Two connecting rods make a toy robot march. The first rod's drive is already on the shaft; design the drive for the second. Measure along the shaft from the shoulder of the first drive's sleeve, which this part meets.

- Shaft: steel, 2 mm, 75 rpm.
- Past the shoulder, the sleeve goes on as a half-round tongue, 3.65 mm across and 1.6 mm long, on the side of the first rod's throw.
- The second rod needs a throw of 2.5 mm, exactly opposite. It is 2 mm thick, lies from 4.2 to 6.2 mm, and has an eye of 9.0 mm.
- A wrap spring of 5.28 mm bore must grip this part from 0 to 2.9 mm with about 0.2 mm of interference.
- The housing's wall is at 6.5 mm.
- Worst load: 70 mN m, or 28 N on the rod at mid-stroke; 44 N at its lowest point, when a child twists a leg.

Yearly need: 100,000, assembled without adjustment.

Four jobs lie in a row, so one acetal moulding does them all: drum, flange, eccentric sheave and key.

The drum is 5.5 mm across, without draft, so that the spring grips evenly. The sheave is 8.8 mm for the rod's eye of 9.0, and 2.2 mm long for the rod's 2 mm. With 2.5 mm of throw it still leaves 0.9 mm of wall on the thin side of the bore. A flange 0.8 mm thick keeps the rod off the spring.

The bore is pressed on by 0.05 mm, but a press alone is doubtful. Holding 70 mN m on a 2 mm shaft takes 70 N of friction, or about 10 MPa over the bore at a coefficient of 0.2. So a half-round recess takes the sleeve's tongue. It carries torque and sets the throw opposite the first rod's without a jig. At 1.8 mm deep it lets the part bottom on the shoulder, not on the tongue.

A pocket 1.3 mm deep thins the sheave's heavy side, which would otherwise sink.

The model, in CadQuery:

```python
"""Eccentric. The shaft runs along z, and the sleeve's shoulder, from which the brief measures, lies at z = 3.4."""

import math
import cadquery as cq

DRAFT = 1
PLAY = 0.2
PRESS = 0.05
SHAFT = 2
THROW = 2.5
ECCENTRIC_D = 8.8
ROD_X, ROD_THICK = 8.6, 2
SHEAVE_X = ROD_X - ROD_THICK / 2 - PLAY / 2
FLANGE_X, FLANGE_D = SHEAVE_X - 0.8, 11.4
CAM_HUB = 5.5
CAM_SLEEVE = 3.8
WRAP_MIDDLE = -3.4
CAM_KEY = 1.6


def eccentric():
    """The flange and sheave of one connecting rod, about the shaft along z.
    The flange is concentric, and keeps the rod off the spring."""
    end = SHEAVE_X + ROD_THICK + PLAY
    flange = cq.Workplane("XY", origin=(0, 0, FLANGE_X)).circle(FLANGE_D / 2).extrude(SHEAVE_X - FLANGE_X)
    disc = (
        cq.Workplane("XY", origin=(THROW, 0, SHEAVE_X))
        .circle(ECCENTRIC_D / 2)
        .extrude(end - SHEAVE_X)
        .faces(">Z")
        .edges()
        .chamfer(0.3)
    )
    depth = end - (SHEAVE_X + 0.9)
    pocket = cq.Solid.makeCone(
        3.8 / 2,
        3.8 / 2 - math.tan(math.radians(DRAFT)) * depth,
        depth,
        cq.Vector(THROW + 1.4, 0, end),
        cq.Vector(0, 0, -1),
    )
    return flange.union(disc).cut(cq.Workplane(obj=pocket))


end = -WRAP_MIDDLE
key = (
    cq.Workplane("XY", origin=(0, 0, end))
    .circle((CAM_SLEEVE - 0.06) / 2)
    .extrude(CAM_KEY + PLAY)
    .cut(cq.Workplane("XY").box(2.97, 6, 10, centered=(False, True, False)).translate((0.03, 0, 0)))
)
sheave = (
    cq.Workplane("XY", origin=(0, 0, end))
    .circle(CAM_HUB / 2)
    .extrude(FLANGE_X - end)
    .faces("<Z")
    .edges()
    .chamfer(0.1)
    .union(eccentric())
    .cut(cq.Workplane("XY").circle((SHAFT - PRESS) / 2).extrude(10))
    .faces("<Z")
    .edges(cq.selectors.RadiusNthSelector(0))
    .chamfer(0.15)
    .cut(key)
)

result = sheave
```
